- Job: hold an SFP+ plug in its cage against 90 N, and let go when a slider is pulled.
- Datum, mm: x from cage stop to nose, z up from the plug's underside.
- Cage tab: takes a tooth up to 2.65 long, 2.6 wide and 0.65 high, rear face x 2.5. Released, nothing may stand below z 0 there.
- Pivot: Ø1 pin across the plug at x −2.4, z −0.25.
- Case: channel 7.4 wide, x −10.7 to 0.3, roof z 2.25; in that roof a pocket for the ramp, 2.6 wide, x −9.95 to −8.6, up to z 2.55; ahead of the channel a recess 5.2 wide to x 5.5, roof z 2.25. Lugs at x −6.6 to −5.3, beyond y ±2.7, stop the latch at z 0.85. The tail may sink to z −1.4.
- Slider above, underside z 0.95, which the latch must keep in. Its bar, edge radius 0.4 centred at x −7.7, z 1.35, moves 1.7 rearward in a window 2.6 wide.
- Two springs, Ø1.7, wire 0.2, press down at (1.2, ±1.4), z 1.1, 0.8 N each.
- 200,000 a year.

A rocker suits the pivot given: tooth and spring seats ahead of the pin, a ramp behind it. The pin lies within the height of the tooth's rear face, so the 90 N pull has almost no lever to turn the latch.

The ramp rises at 43 degrees and meets the bar 5.6 mm behind the pin. The bar's 1.7 mm stroke turns the latch 10 degrees, which lifts the tooth's edge from z −0.65 to about 0.2.

Die-cast zinc, nickel plated, forms the tooth, ramp and spring pegs in one shot. Only the 1.05 mm bore is drilled, and countersunk to lead in the pin. The tooth tapers in plan from 2.6 to 0.8 mm. Its root of 4.4 mm² shears at 20 MPa. The nose behind it, 4.8 × 1.1 mm, sees up to 130 MPa in tension and bending.

The tail is a plate 7.3 mm wide that thins to 0.7 mm at its end. Its flat top, at z 0.85, closes the channel under the slider and rests on the lugs.

The part in FreeCAD (millimetres):

```python
"""Latch."""

import FreeCAD as App
import Part
from FreeCAD import Vector
from math import cos, radians, sin, tan

TOOTH_X, TOOTH_L, TOOTH_W, TOOTH_H = 2.5, 2.6, 2.6, 0.65
PLAY = 0.1
PIN_X = -2.4
PIN_Z = -0.25
PIN_HOLE = 1.05
PIN_LEAD = 1.5
HUB_R = 1.1
LATCH_W = 7.3
TAIL_X = -9.85
TAIL_T = 0.7
NOSE_W = 4.8
NOSE_TOP = 1.1
NOSE_TIP = 0.7
SLIDER_X = -1.1
BAR_X = -8.1
BAR_R = 0.4
CAM_W = 2
CAM_TOP = 2.45
RAMP = 43
SPRING_X = 1.2
SPRING_Y = 1.4
SPRING_D = 1.7
SPRING_WIRE = 0.2
LATCH_TOP = PIN_Z + HUB_R
SLIDER_Z = LATCH_TOP + PLAY


def side_view(points, width):
    """An outline of (x, z) points drawn across the plug."""
    corners = [Vector(x, width / 2, z) for x, z in points]
    return Part.Face(Part.makePolygon(corners + corners[:1])).extrude(Vector(0, -width, 0))


def latch_casting():
    # A rocker: tooth and spring seats ahead of the pin, a ramp for the slider's bar behind it
    tip = TOOTH_X + TOOTH_L
    touch_x = BAR_X + BAR_R - BAR_R * sin(radians(RAMP))
    touch_z = SLIDER_Z + BAR_R - BAR_R * cos(radians(RAMP))
    ramp = [(touch_x - (z - touch_z) / tan(radians(RAMP)), z) for z in (LATCH_TOP, CAM_TOP)]

    hub = Part.makeCylinder(HUB_R, LATCH_W, Vector(PIN_X, -LATCH_W / 2, PIN_Z), Vector(0, 1, 0))
    tail = side_view([(PIN_X, LATCH_TOP), (TAIL_X, LATCH_TOP), (TAIL_X, LATCH_TOP - TAIL_T), (PIN_X, PIN_Z - 0.8)],
                     LATCH_W).fuse(hub)

    nose = side_view([(PIN_X, LATCH_TOP), (PIN_X, PIN_Z - 0.8), (PIN_X + HUB_R, PIN_Z - 0.7), (-0.5, -0.5), (-0.1, 0), (tip, 0),
                      (tip, NOSE_TIP), (TOOTH_X, NOSE_TOP), (-0.3, NOSE_TOP), (SLIDER_X + 0.2, 0.5)], NOSE_W)
    corner = Vector(SLIDER_X + 0.2, 0, 0.5)
    nose = nose.makeFillet(0.3, [min(nose.Edges, key=lambda e: e.CenterOfMass.distanceToPoint(corner))])

    plan_points = [(TOOTH_X, -TOOTH_W / 2), (tip, -0.4), (tip, 0.4), (TOOTH_X, TOOTH_W / 2), (TOOTH_X, -TOOTH_W / 2)]
    tooth_plan = Part.Face(Part.makePolygon([Vector(x, y, -2) for x, y in plan_points])).extrude(Vector(0, 0, 4))
    tooth = side_view([(TOOTH_X, 0), (TOOTH_X, -TOOTH_H), (TOOTH_X + 0.8, -TOOTH_H), (tip, 0)], TOOTH_W).common(tooth_plan)

    cam = side_view([*ramp, (TAIL_X + PLAY, CAM_TOP), (TAIL_X, LATCH_TOP)], CAM_W)

    seat_r = SPRING_D / 2 - SPRING_WIRE - PLAY
    spring_seats = [
        Part.makeCone(seat_r, seat_r - 0.5 * tan(radians(10)), 0.5, Vector(SPRING_X, y, NOSE_TOP))
        for y in (SPRING_Y, -SPRING_Y)
    ]
    return tail.fuse(nose).fuse(tooth).fuse(cam).multiFuse(spring_seats)


pin_start = Vector(PIN_X, -LATCH_W / 2, PIN_Z)
pin_hole = Part.makeCylinder(PIN_HOLE / 2, LATCH_W, pin_start, Vector(0, 1, 0))
pin_lead = Part.makeCone(PIN_LEAD / 2, 0, PIN_LEAD / 2, pin_start, Vector(0, 1, 0))

result = latch_casting().cut(pin_hole).cut(pin_lead).removeSplitter()
Part.show(result)
```
